- Under a stool's seat, a steel channel carries an upright socket for the lift column. The socket is welded into the channel's 3 mm floor. This part must steady the socket higher up.
- Datum: the socket's axis and the floor's upper face.
- Socket: weldable steel, 34 mm outside diameter, top at 15 mm.
- Channel walls: weldable steel, 3 mm thick, inner faces 50 mm apart. They keep their full height only to 28 mm in front of the axis. The right wall has a slot for a lever abreast of the axis, 7 mm wide and from 10 to 34 mm above the floor.
- The part's underside sits at 9 mm.
- Load: a user perching forward puts 180 Nm on the socket.
- 20,000 a year; painted together with the channel.

The floor alone would have to take the 180 Nm in bending. A flat plate above it turns the moment into two opposite pushes, each in the plane of its sheet. Their middles are 12 mm apart, so each is at most 180 / 0.012 = 15 kN.

The plate is 3 mm S355, blanked with its hole in one stroke. It is 49.8 mm wide, so it drops between the walls with 0.1 mm a side and can be welded to both. Its 34.2 mm hole passes over the socket and is welded round it.

It runs from 36 mm behind the axis to the 28 mm limit in front. The corners are rounded by 2 mm, which leaves 60 mm of straight edge a side, and the weld on the right breaks off for the 7 mm of the lever's slot. The push goes into the walls along the remaining 2 × 60 - 7 = 113 mm: 15,000 / (113 × 3) = 44 MPa in shear.

CAD program (CadQuery, mm):

```python
"""Socket brace. Holds the socket's top between the walls, so that a leaning sitter doesn't bend the channel's floor.

The origin lies on the socket's axis at the plate's underside, 9 mm above the floor's upper face; +y is forward.
"""

import cadquery as cq

PLATE = 3
HALF_W = 28
FLOOR_END = 28
SOCKET_HOLE = 34.2
BRACE_REAR = -36
WELD_GAP = 0.1

result = (
    cq.Workplane("XY", origin=(0, BRACE_REAR, 0))
    .box(2 * (HALF_W - PLATE - WELD_GAP), FLOOR_END - BRACE_REAR, PLATE, centered=(True, False, False))
    .edges("|Z")
    .fillet(2)
    .faces(">Z")
    .workplane(origin=(0, 0, 0))
    .hole(SOCKET_HOLE)
)
```
